Design the cable-side housing of a motor's power plug, sealed to IP67 when closed. Take the plug's centre on top of its rubber gasket as datum. A fixed socket, 21.1 mm wide and 11 mm high, stands from y = −1.3 to 11.8; in front of it an earth screw at (7.4, −8.3) rises 2.8 mm. The gasket's sealing bead is 0.8 mm wide and 22.7 × 25.2 mm inside. Over the socket a contact insert reaches up to 15.7 mm, held by a 1.6 mm screw for plastics at (0, 2.2); the screw passes up through the 1 mm floor of a recess in the insert, 4.2 mm square, whose floor's top lies 12.2 mm up. The cable enters from the −y side by an M10 × 1 gland with a 7 mm thread and a nut 15 mm across. Two M2 × 18 screws at (±16.5, 0) go at least 2.5 mm into the motor below the 0.8 mm gasket. The plug must refuse to close when turned round. Yearly volume is 200,000.

The shell is a deep box with a rim that must press evenly on the bead, so it is moulded in PA6-GF30 V0, a stiff and tough grade. The room inside is 21.5 × 24 mm, and walls of 2 mm give the bead a full land.

The screws stand in wings outside the bead, so their holes cannot leak. Their heads sit 14.2 mm up, which leaves 3 mm of thread in the motor. The wings are cored beside the screws to avoid thick plastic that would sink.

At 17.5 mm high, with a 1.8 mm roof, the shell just takes the insert. The gland's axis lies 9.5 mm up, so its nut clears both the gasket and the shell's top. The gland's hole is moulded 8.8 mm wide and then tapped. Its neck is turned 16° to one side.

Two ribs inside run down in front of the socket. The right way round they guide the shell; turned round, they land on the socket's top and hold the plug 11 mm short of home.

The model, in CadQuery:

```python
"""Power plug shell."""

from math import cos, radians, sin, tan
import cadquery as cq

PLASTIC_DRAFT = 0.6
LEAD_IN = 0.5
SOCKET_WALL = 1.2
SOCKET_PLAY = 0.2
POWER_ROOM = (21.5, 24, 0)
WAY = (3.6, 3.6)
EARTH_APART = 7.1
PLUG_TOP, PLUG_R, PLUG_HOLE, PLUG_NOTCH_W, ROOF_R = 1.8, 1.5, 2.3, 4.6, 0.5
GLAND_D, GLAND_DROP, GLAND_AF, GLAND_ROUND, NECK_L = 10, 8, 14, 15, 3.5  # cable gland M10 x 1
POWER = dict(
    size=(25.5, 28), high=17.5, wings=(41, 14.5), room=POWER_ROOM,
    screws=[(-16.5, 0), (16.5, 0)], seat=14.2, gland=(-4.9, -16),
    cored=[(x, y) for x in (-15.9, 15.9) for y in (-4.7, 4.7)], core=(6.6, 2.4),
    shroud=EARTH_APART + WAY[1] + 2 * SOCKET_WALL,
    insert_screw=(0, 2.2), boss=((0, 2.2), (4, 4)),
)
FIELD_SIZE, FIELD_AT = (7.5, 4, 0.2), (6.8, 5)  # sunk marking field on the power plug
DIMPLE_D, DIMPLE_DEPTH, DIMPLE_AT = 0.9, 0.2, (0, 4.3)  # in the end of its right wing
GLAND_TAP_L = 10.5
RIB_W, RIB_OUT, BOSS_H, BOSS_HOLE = 1.8, 1.6, 3.5, 1.25


def turned(point, angle):
    """A point of the XY plane, turned about Z."""
    x, y, a = *point, radians(angle)
    return x * cos(a) - y * sin(a), x * sin(a) + y * cos(a)


def slope(height, angle):
    return height * tan(radians(angle))


def rounded(points, size, radius):
    """Rectangles with rounded corners, centred on the points."""
    return cq.Sketch().push(points).rect(*size).reset().vertices().fillet(radius)


def plug_outline(plug, height):
    """The drafted outline of the plug at a height."""
    inset = slope(height, PLASTIC_DRAFT)
    x, y = (size / 2 - inset for size in plug["size"])
    wing_x, wing_y = (size / 2 - inset for size in plug["wings"])
    outer, inner = PLUG_R - inset, PLUG_R + inset
    # Start and end of each corner's arc, counterclockwise from the right wing
    quarter = [
        ((wing_x, wing_y - outer), (wing_x - outer, wing_y)),
        ((x + inner, wing_y), (x, wing_y + inner)),
        ((x, y - outer), (x - outer, y)),
    ]
    half = quarter + [((-b[0], b[1]), (-a[0], a[1])) for a, b in reversed(quarter)]
    corners = half + [((-a[0], -a[1]), (-b[0], -b[1])) for a, b in half]
    outline = cq.Workplane("XY", origin=(0, 0, height)).moveTo(*corners[-1][1])
    for start, end in corners:
        outline = outline.lineTo(*start).tangentArcPoint(end, relative=False)
    return outline.close().val()


def gland_plane(plug):
    """The face of the plug's neck; its z points out along the gland."""
    x, angle = plug["gland"]
    way = cq.Vector(*turned((0, -1), angle), 0)
    origin = cq.Vector(x, -plug["size"][1] / 2, plug["high"] - GLAND_DROP) + way * NECK_L
    return cq.Plane(origin=origin, xDir=cq.Vector(*turned((1, 0), angle), 0), normal=way)


def gland_neck(plug):
    """A hexagon whose corners are rounded off."""
    plane = gland_plane(plug)
    corner = (GLAND_AF / 2 / cos(radians(30)), 0)
    return (
        cq.Workplane(plane)
        .polyline([turned(corner, angle) for angle in range(30, 390, 60)])
        .close()
        .extrude(-3 * NECK_L)
        .intersect(cq.Workplane(plane).circle(GLAND_ROUND / 2).extrude(-3 * NECK_L))
    )


def shroud_front(plug):
    _, depth, middle = plug["room"]
    return middle + depth / 2 - SOCKET_PLAY - plug["shroud"]


def guide_ribs(plug):
    """They guide the shell on the socket's front. Turned round, the plug stands on them, 11 short of home"""
    roof, front = plug["high"] - PLUG_TOP, shroud_front(plug) - SOCKET_PLAY
    x = plug["room"][0] / 2 + (1 - RIB_OUT) / 2
    y = front + slope(roof, PLASTIC_DRAFT) - RIB_W / 2
    return (
        cq.Workplane("XY", origin=(0, 0, roof))
        .pushPoints([(-x, y), (x, y)])
        .rect(RIB_OUT + 1, RIB_W)
        .extrude(-roof, taper=PLASTIC_DRAFT)
        .faces("<Z")
        .edges(">Y")
        .chamfer(LEAD_IN)
    )


def plug_moulding(plug):
    (width, depth, middle), high, roof = plug["room"], plug["high"], plug["high"] - PLUG_TOP
    body = cq.Solid.makeLoft([plug_outline(plug, 0), plug_outline(plug, high)], True)
    shell = cq.Workplane(obj=body).faces(">Z").edges().fillet(0.5).union(gland_neck(plug))

    room = (
        cq.Workplane("XY")
        .placeSketch(rounded([(0, middle)], (width, depth), 1))
        .extrude(roof, taper=PLASTIC_DRAFT)
        .faces(">Z")
        .edges()
        .fillet(ROOF_R)
    )
    cores = (
        cq.Workplane("XY")
        .placeSketch(rounded(plug["cored"], plug["core"], 1))
        .extrude(roof, taper=PLASTIC_DRAFT)
        .faces(">Z")
        .edges()
        .fillet(ROOF_R)
    )
    shell = shell.cut(room).cut(cores)

    # Lead-in, guide ribs, and the boss for the contact insert's screw
    lead_in = (
        cq.Workplane("XY")
        .placeSketch(rounded([(0, middle)], (width + 2 * LEAD_IN, depth + 2 * LEAD_IN), 1 + LEAD_IN))
        .extrude(2 * LEAD_IN, taper=45)
    )
    boss = (
        cq.Workplane("XY", origin=(0, 0, roof))
        .placeSketch(rounded([plug["boss"][0]], plug["boss"][1], 1.5))
        .extrude(-BOSS_H, taper=PLASTIC_DRAFT)
    )
    boss_hole = cq.Workplane("XY", origin=(*plug["insert_screw"], roof)).circle(BOSS_HOLE / 2).extrude(-BOSS_H)
    shell = shell.cut(lead_in).union(guide_ribs(plug)).union(boss).cut(boss_hole)

    # The screws' heads lie in notches at the ends of the wings
    notches_at = [(x + PLUG_NOTCH_W / 2 * x / abs(x), y) for x, y in plug["screws"]]
    notches = (
        cq.Workplane("XY", origin=(0, 0, high))
        .placeSketch(rounded(notches_at, (2 * PLUG_NOTCH_W, PLUG_NOTCH_W), PLUG_NOTCH_W / 2 - 0.3))
        .extrude(plug["seat"] - high, taper=1)
    )
    screw_holes = (
        cq.Workplane("XY")
        .pushPoints(plug["screws"])
        .circle(PLUG_HOLE / 2)
        .extrude(plug["seat"], taper=-PLASTIC_DRAFT)
    )
    shell = shell.cut(notches).cut(screw_holes)

    field = cq.Workplane("XY", origin=(FIELD_AT[0], -plug["size"][1] / 2, FIELD_AT[1])).box(
        FIELD_SIZE[0], 2 * FIELD_SIZE[2], FIELD_SIZE[1]
    )
    dimple = (
        cq.Workplane("YZ", origin=(plug["wings"][0] / 2, *DIMPLE_AT))
        .circle(DIMPLE_D / 2)
        .extrude(DIMPLE_DEPTH, both=True)
    )
    return shell.cut(field).cut(dimple)


plug = POWER

moulding = plug_moulding(plug)
gland_hole = cq.Workplane(gland_plane(plug)).circle(GLAND_D / 2).extrude(-GLAND_TAP_L)

result = moulding.cut(gland_hole)
```
